- Radio aerial of a small indoor quadcopter that talks to a 2.4 GHz handset; 100,000 a year.
- Datum: the top face of the circuit board, at the aerial's hole.
- Board: 0.8 mm thick, hole 0.7 mm, soldered. It has a ground plane.
- A plastic roof lies 8 mm or more above the board. Toward the tail, 30 mm is free along a straight line from the hole; other ways there is less.
- It must keep its shape through crashes with nothing else holding it.

A quarter wave at 2.45 GHz is 300/2.45/4 = 30.6 mm, and the roof leaves only 8 mm of height, so the wire has to lie down. I bend it once, toward the tail.

It is 0.5 mm spring-hard phosphor bronze wire, cut and bent a little too far, since it springs back: stiff enough to stand alone, as easy to solder as copper, and an easy fit in the 0.7 mm hole. It conducts less well than copper, but over this length that adds only about 0.2 ohm. It rises 4.5 mm, turns through a 3 mm radius and runs on for 23 mm. That is 32.2 mm along the wire. The first 1.3 mm goes through the board and out below for the joint, so 31 mm radiates.

The level part lies 6.2 mm above the board, as far from the ground plane as the roof comfortably allows. It ends 26 mm from the hole, inside the free 30. Crashes set the material. The level wire weighs 0.045 g with its middle 13 mm from the rise, so each g of shock bends it with 0.006 N mm, or 0.47 MPa on a section modulus of 0.0123 mm³. A fall of 1 m that the frame stops within 2 mm averages 500 g, or 235 MPa, and may peak at twice that, 470 MPa. Soft copper yields at about 70 MPa, which is 150 g, so it would not keep its shape; the bronze takes about 700 MPa, 1.5 times the peak. Whether that keeps its shape in a hard crash is still to be tested.

The part in CadQuery (millimetres):

```python
"""Aerial. z = 0 is its lower end, 1.3 below the board's top face; +x points to the tail."""

import cadquery as cq

AERIAL_D = 0.5  # spring-hard phosphor bronze wire; soft copper would bend in a crash
AERIAL_RISE, AERIAL_BEND, AERIAL_RUN = 4.5, 3, 23  # 31 mm over the board: a quarter wave at 2.4 GHz

path = (
    cq.Workplane("XZ")
    .vLine(AERIAL_RISE)
    .tangentArcPoint((AERIAL_BEND, AERIAL_BEND))
    .hLine(AERIAL_RUN)
)
aerial = cq.Workplane("XY").circle(AERIAL_D / 2).sweep(path)

result = aerial
```
